- Job: hold a servo motor's front bearing in its flange and carry the shaft seal.
- Datum: the motor's mounting face, plus to the rear.
- Flange: a 90 mm recess from -6 to +1.3 mm, then a 62 mm bore. Six M4 threads on an 80 mm circle, one at the top. The visible rim lies flush at -6 mm.
- Bearing: outer ring 62 mm, front side at 5.5 mm. It must be pressed with 15 kN, 2.5 kN a screw. The inner ring, 37 mm outside, turns with its front side at 5.5 mm too.
- Seal: 25 x 47 x 5 mm, changed from the front, seated from -1 to 4 mm.
- Shaft: 25 mm at the seal. A circlip 33 mm across its lugs turns from 4.3 to 5.5 mm.
- A customer's hub of any diameter may turn in front of -8 mm.
- IP65 between this piece and the flange. It must come off in the field with hand tools.
- 20,000 a year.

Everything here is round and the seal and bearing fits must be concentric, so it is turned from 6061-T6 and then drilled.

A 61.97 mm spigot reaches to 5.5 mm and presses the bearing. The rim's back stops at 1 mm, 0.3 mm short of the recess's floor, so the bearing gets the whole screw force. A groove in the spigot, 2 mm wide and 1.15 mm deep, holds a 59 x 1.5 mm O-ring, which seals against the flange's bore with 22% of squeeze.

The seal's 47 mm seat opens to the front through a conical mouth of 53 mm, and a 42 mm step behind it stops the seal. That step still clears the circlip, and the bearing's inner ring by 2.5 mm all round. The boss round the mouth ends at -7 mm, 1 mm short of any hub.

The screw heads sink into 8 mm counterbores with 3 mm of metal left under them. The O-ring grips and the rim offers no hold, so two opposite screw holes are tapped M5: an M4 screw still passes, and two M5 screws jack the piece off.

The part in OpenSCAD (millimetres):

```openscad
// Retainer.

$fn = 192;

LEAD_IN = 0.5;
SLIP = 0.03;  // a spigot's clearance, on the diameter
CLEAR = 4.5;  // M4
GROOVE_W = 2;
GROOVE_DEEP = 1.15;
GROOVE_FROM = 1.5;
PILOT_H = 6;
RETAINER_D = 90;
RETAINER_AT = 1;
BOSS_D = 70;
BOSS_H = 1;
MOUTH_D = 53;
THROAT_D = 49;
RETAINER_PCD = 80;
RETAINER_SCREWS = 6;
COUNTERBORE_D = 8;
COUNTERBORE_DEEP = 4;
COUNTERBORE_EDGE = 0.2;  // small enough for the countersink to clear the boss
PULLER = 5;  // two opposite screw holes are tapped M5, to jack the retainer off its O-ring
SEAL_D = 47;
SEAL_AT = -1;
SEAL_W = 5;
SEAL_STOP_D = 42;
FRONT_BEARING_D = 62;  // 6305
FRONT_BEARING_AT = 5.5;

eps = 0.01;

BOSS_AT = -PILOT_H - BOSS_H;
RETAINER_R = RETAINER_D / 2 - 0.1;
RETAINER_SPIGOT_R = (FRONT_BEARING_D - SLIP) / 2;
RETAINER_GROOVE_AT = FRONT_BEARING_AT - GROOVE_FROM - GROOVE_W;

RETAINER_FRONT = [
    [BOSS_D / 2 - 0.3, BOSS_AT],
    [BOSS_D / 2, BOSS_AT + 0.3],
    [BOSS_D / 2, -PILOT_H],
    [RETAINER_R - 0.3, -PILOT_H],
    [RETAINER_R, 0.3 - PILOT_H]
];
RETAINER_BACK = [
    [RETAINER_R, RETAINER_AT - LEAD_IN],
    [RETAINER_R - LEAD_IN, RETAINER_AT],
    [RETAINER_SPIGOT_R, RETAINER_AT],
    [RETAINER_SPIGOT_R, FRONT_BEARING_AT - LEAD_IN],
    [RETAINER_SPIGOT_R - LEAD_IN, FRONT_BEARING_AT]
];
RETAINER_BORE = [
    [SEAL_STOP_D / 2, FRONT_BEARING_AT],
    [SEAL_STOP_D / 2, SEAL_AT + SEAL_W],
    [SEAL_D / 2, SEAL_AT + SEAL_W],
    [SEAL_D / 2, SEAL_AT],
    [THROAT_D / 2, SEAL_AT - 1.5],
    [MOUTH_D / 2, BOSS_AT]
];

// The section of a groove in a round face.
module groove(diameter, start, width = GROOVE_W, deep = GROOVE_DEEP) {
    translate([diameter / 2 - deep, start])
        square([deep + 0.2, width]);
}

// A counterbored screw hole, open to the front, with its edge broken.
module screw_hole() {
    rotate_extrude()
        polygon([
            [0, -PILOT_H - eps],
            [COUNTERBORE_D / 2 + COUNTERBORE_EDGE + eps, -PILOT_H - eps],
            [COUNTERBORE_D / 2, -PILOT_H + COUNTERBORE_EDGE],
            [COUNTERBORE_D / 2, -PILOT_H + COUNTERBORE_DEEP],
            [CLEAR / 2, -PILOT_H + COUNTERBORE_DEEP],
            [CLEAR / 2, RETAINER_AT + eps],
            [0, RETAINER_AT + eps]
        ]);
}

module retainer() {
    difference() {
        rotate_extrude()
            difference() {
                polygon(concat(RETAINER_FRONT, RETAINER_BACK, RETAINER_BORE));
                groove(2 * RETAINER_SPIGOT_R, RETAINER_GROOVE_AT);
            }

        for (i = [0 : RETAINER_SCREWS - 1])
            rotate([0, 0, 90 + 360 / RETAINER_SCREWS * i])
                translate([RETAINER_PCD / 2, 0, 0])
                    screw_hole();

        for (angle = [90, 270])
            rotate([0, 0, angle])
                translate([RETAINER_PCD / 2, 0, -PILOT_H - 1])
                    cylinder(d = PULLER, h = PILOT_H + RETAINER_AT + 2);
    }
}

retainer();
```
